Two fixed inductive sensors, 18 mm in diameter with 5 mm range, must see where a press brake's ram is. The part that they see is held by two M6 threads in the ram's rear face, one 30 mm above the other. From the midpoint of these, with the ram at its reference height, the sensors' axes lie 80 mm behind the face, one 65 mm above and one 89.5 mm below. Their faces are 40 mm nearer the machine's middle than the threads, and look toward the middle. The upper one must be on with the ram 38 mm up; the lower one must switch with it 56 mm down, and stay on to 81 mm down. Each switches when an edge is still about 3 mm short of its axis. A fixed plate begins 15 mm behind the ram's face, 8 mm outboard of the sensors' faces. 150 a year.

The two positions are 94 mm of travel apart and the sensors 154.5 mm, so a target about 60 mm high suits both. I make it exactly 60, centred on the screws. Its top edge is then 3 mm past the upper sensor's axis with the ram 38 mm up, and its lower edge 3.5 mm short of the lower one's with the ram 56 mm down. At 81 mm down it still covers the lower sensor.

An angle bracket does this with one bend. It is laser cut from 3 mm DC01, which inductive sensors see well, and zinc plated. The foot, 60 mm wide, lies flat on the ram and passes in front of the fixed plate with 12 mm to spare.

The other leg reaches 100 mm back, 20 mm past the sensors' axes, and runs 2 mm from their faces. That is well inside their range and leaves room for the ram's side play.

CAD program (build123d, mm):

```python
"""Sensor flag, drawn where it stands on the machine with the ram at its reference height.

x runs outboard from the machine's middle, y back from the middle of the ram's thickness, and z up from the floor.
The midpoint of the two threads in the ram's rear face is (1425, 30, 1770).
"""

from build123d import *

BACK = (0, 1, 0)
LOW = (Align.CENTER, Align.CENTER, Align.MIN)
CUT = Mode.SUBTRACT
CLEAR = {3: 3.4, 4: 4.5, 5: 5.5, 6: 6.6, 8: 9, 10: 11, 12: 13.5, 16: 17.5, 24: 26, 30: 32}
HEAD = {2.5: 4.5, 3: 5.5, 4: 7, 5: 8.5, 6: 10, 8: 13, 10: 16, 12: 18, 16: 24, 24: 36}
RAM_T = 60
CYLINDER_X = 1258
ENCODER_PLATE_X = CYLINDER_X + 138
FLAG_X, FLAG_Z, FLAG_SCREWS = ENCODER_PLATE_X - 16, (1740, 1800), [(1425, 1755), (1425, 1785)]
RAM_SENSOR_Y = 110


def on(points, out, across=None):
    """Places at the points, with z along out and x along across."""
    return [Location(Plane(origin=p, z_dir=out, x_dir=across)) for p in points]


def rods(points, way, d, length, mode=Mode.ADD):
    with Locations(*on(points, way)):
        Cylinder(d / 2, length, align=LOW, mode=mode)


def drilled(points, way, d, depth):
    rods(points, way, d, depth, CUT)


def cleared(points, way, m, depth, sunk=0):
    """Clearance holes for screws of size m, counterbored by sunk."""
    drilled(points, way, CLEAR[m], depth)
    if sunk:
        drilled(points, way, HEAD[m] + (2 if m > 6 else 1), sunk)


def outline(corners):
    """A face from corners (u, v), or (u, v, radius) where one is rounded."""
    with BuildSketch(mode=Mode.PRIVATE) as shape:
        with BuildLine():
            Polyline(*[c[:2] for c in corners], close=True)
        make_face()
        for u, v, radius in [c for c in corners if len(c) == 3]:
            fillet(shape.vertices().sort_by_distance((u, v, 0))[0], radius)
    return shape.sketch


def prism(axis, section, span, mode=Mode.ADD):
    """Extrudes a section along an axis. It is drawn in (y, z) for X, (x, z) for Y and (x, y) for Z."""
    a, b = sorted(span) if isinstance(span, tuple) else (-span / 2, span / 2)
    plane = {"X": Plane.YZ.offset(a), "Y": Plane.XZ.offset(-b), "Z": Plane.XY.offset(a)}[axis]
    extrude(plane * (outline(section) if isinstance(section, list) else section), amount=b - a, dir=plane.z_dir, mode=mode)


def folded(path, t, radius=None):
    """The section of a sheet that lies to the left of a path, with bends of one inside radius."""
    radius, points = radius or t, [Vector(*p) for p in path]
    ways = [(b - a).normalized() for a, b in zip(points, points[1:])]
    near, far = [], []
    for p, a, b in zip(points, ways[:1] + ways, ways + ways[-1:]):
        q, turn = p + Vector(-a.Y - b.Y, a.X + b.X) * (t / (1 + a.dot(b))), a.cross(b).Z
        near.append((p.X, p.Y, radius + t * (turn > 0)) if turn else (p.X, p.Y))
        far.append((q.X, q.Y, radius + t * (turn < 0)) if turn else (q.X, q.Y))
    return outline(near + far[::-1])


with BuildPart() as flag:
    prism("Z", folded([(FLAG_X, RAM_SENSOR_Y + 20), (FLAG_X, RAM_T / 2), (FLAG_X + 60, RAM_T / 2)], 3), FLAG_Z)
    cleared([(x, RAM_T / 2, z) for x, z in FLAG_SCREWS], BACK, 6, 3)

result = flag.part
```
